We need a housing for the heat controls on the side of a handheld extruder, 1,000 a year. It joins a 52 mm steel cover tube that reaches about 55 C. Measure along the tube from the feed tube's centre (plus is rearwards), and outwards from the tube's axis.

On top:
- thermostat, body 44 x 36 x 30 mm, spindle at -59, 44.5 out, M4 screws 14 mm before and behind it
- lamp for a 10.2 mm hole at -11, 59 out
- rocker for a 28 x 10.5 mm cut-out at 22, 58.5 out
- feed tube, 25 mm wide, at 0, 16.5 out

A 16 mm handle post leaves the tube sideways at 0, at axis height. A hand pushes it with 250 N, 155 mm out. Leads go rearwards through a 14 mm hole, 42 out and 4 below the axis, into an earthed junction box that is welded to the rear wall at 50 and stands 55.5 out. A flat floor, flush with the tube's underside, takes M3 screws at -69 and 31, 63.5 out. The tube runs from -140.5 to 53.5.

The box has to carry controls and also steady the handle post, so it is welded from 1.2 mm DC01, laser cut and folded. The corners keep a 0.2 mm gap for the weld.

The top lies level with the tube's crown and runs in to 7.8 mm from the axis, where its underside just meets the tube. The end walls are cut to a 26.2 mm radius, 0.2 mm off the tube, ready for welding.

The outer wall stands 71 mm out. The thermostat reaches 62.5 mm, which leaves room for the floor's return flange. The post passes this wall in a 16.4 mm hole and is welded there, so it has a second support 45 mm from the tube. With the tube alone, all the hand's moment would go into one thin sheet.

The flange is only 6.5 mm wide and grows to 13 mm ears at the two clinch nuts, which keeps the terminals in reach from below. The rear ear still covers over half of the rocker's rear tab, but the 24 mm between them leaves room to bring the connector in from the side.

The model, in build123d:

```python
"""Control box.

x runs rearwards from the box's front end, 89 mm ahead of the feed tube's centre; outwards is -y, and z is up from the tube's axis.
The stations along the tube in the sizes below count from a point 204 mm ahead of the feed tube's centre.
"""

from math import radians, tan
from build123d import *

X_BOX = 115
X_JUNCTION = 254
X_FEED = 204
CLEAR = {3: 3.4, 4: 4.5, 5: 5.5, 6: 6.6}
FEED_AT = 111
T, BEND_R, CORNER_GAP = 1.2, 1.2, 0.2  # the boxes' corners keep a gap for the weld
COVER_R = 26
LIP, EAR = 6.5, 13  # the boxes' return flange and its ears for the floor's nuts
BOX_Y, BOX_EDGE, BOX_WALL_END, FLOOR_Z = -71, -7.8, -12, T - COVER_R
JUNCTION_Y = -55.5
DIAL_AT = (145, -44.5)
LAMP_AT = (193, -59)
ROCKER_AT = (226, -58.5)
GROMMET_AT = (-42, -4)
STAT_SPAN = 28
ROCKER_CUT = (28, 10.5)
LAMP_HOLE = 10.2
FLOOR_SCREWS = [(135, BOX_Y + 7.5), (235, BOX_Y + 7.5), (321, JUNCTION_Y + 7.5)]  # the third is in the junction box
CLINCH_HOLE = 4.2  # for their M3 clinch nuts
FEED_D = 25
FEED_H = 17
FEED_Y = (COVER_R + FEED_H) / tan(radians(FEED_AT))  # the feed tube's centre, 16.5 outwards
POST_D = 16
UP = (Align.CENTER, Align.CENTER, Align.MIN)
CUT = Mode.SUBTRACT


def rod(d, z0, z1, at=((0, 0),), mode=Mode.ADD, draft=0):
    """Cylinders from z0 to z1 in the part being built; with draft they narrow from z0 on."""
    with Locations(*[Location((x, y, z0), (180 * (z1 < z0), 0, 0)) for x, y in at]):
        if draft:
            Cone(d / 2, d / 2 - abs(z1 - z0) * tan(radians(draft)), abs(z1 - z0), align=UP, mode=mode)
        else:
            Cylinder(d / 2, abs(z1 - z0), align=UP, mode=mode)


def block(x0, x1, y0, y1, z0, z1, mode=Mode.ADD):
    with Locations(((x0 + x1) / 2, (y0 + y1) / 2, (z0 + z1) / 2)):
        Box(abs(x1 - x0), abs(y1 - y0), abs(z1 - z0), mode=mode)


def folded(plane, corners, length):
    """A strip of sheet bent through the corners of its middle line."""
    with BuildPart() as strip:
        with BuildSketch(plane):
            with BuildLine():
                FilletPolyline(*corners, radius=BEND_R + T / 2)
            trace(line_width=T)
        extrude(amount=length)
    return strip.part


def tray(length, near, edge, wall_end, top, round_r, front, nuts):
    """A top with a near wall, a return flange with ears for the floor's nuts, a rear wall and, if asked for, a front wall; the end walls hug the tube of round_r."""
    m, bend, joint = T / 2, BEND_R + T, T + CORNER_GAP
    ends = [(m, FLOOR_Z), (m, top - m)] if front else [(0, top - m)]
    with BuildPart() as box:
        add(folded(Plane.YZ.offset(bend * front), [(edge, top - m), (near + m, top - m), (near + m, FLOOR_Z + m), (near + LIP, FLOOR_Z + m)], length - bend - bend * front))
        for x, y in nuts:
            block(x - EAR / 2, x + EAR / 2, near + LIP, near + EAR, FLOOR_Z, FLOOR_Z + T)
        rod(CLINCH_HOLE, FLOOR_Z, FLOOR_Z + T, nuts, CUT)
        add(folded(Plane.XZ.offset(-wall_end), [*ends, (length - m, top - m), (length - m, FLOOR_Z)], wall_end - near - bend))
        block(joint * front, length - joint, near, near + T, FLOOR_Z + bend, top - bend - T / 2)  # the walls run on to close the corners
        for x in [length - T, 0][:1 + front]:
            block(x, x + T, near + joint, wall_end, FLOOR_Z, top - bend - T / 2)
            with BuildSketch(Plane.YZ.offset(x)):
                Circle(round_r)
                Rectangle(2 * round_r, 2 * (top - bend), mode=Mode.INTERSECT)
                with Locations((0, -top)):
                    Rectangle(2 * (round_r ** 2 - (top - bend) ** 2) ** 0.5, 2 * bend)
            extrude(amount=T, mode=CUT)
    return box.part


length = X_JUNCTION - X_BOX
with BuildPart() as box:
    add(tray(length, BOX_Y, BOX_EDGE, BOX_WALL_END, COVER_R, COVER_R + 0.2, True, [(x - X_BOX, y) for x, y in FLOOR_SCREWS[:2]]))
    with BuildSketch(Plane.XY.offset(COVER_R)):
        with Locations((-X_BOX, 0)):
            for d, place in [(10, DIAL_AT), (LAMP_HOLE, LAMP_AT), (FEED_D + 0.2, (X_FEED, FEED_Y))]:
                with Locations(place):
                    Circle(d / 2)
            with Locations(DIAL_AT), GridLocations(STAT_SPAN, 0, 2, 1):
                Circle(CLEAR[4] / 2)
            with Locations(ROCKER_AT):
                Rectangle(*ROCKER_CUT)
    extrude(amount=-T, mode=CUT)
    with Locations(Plane.XZ):
        rod(POST_D + 0.4, -BOX_Y - T, -BOX_Y, [(X_FEED - X_BOX, 0)], CUT)
    with Locations(Plane.YZ):
        rod(14, length - T, length, [GROMMET_AT], CUT)

result = box.part
```
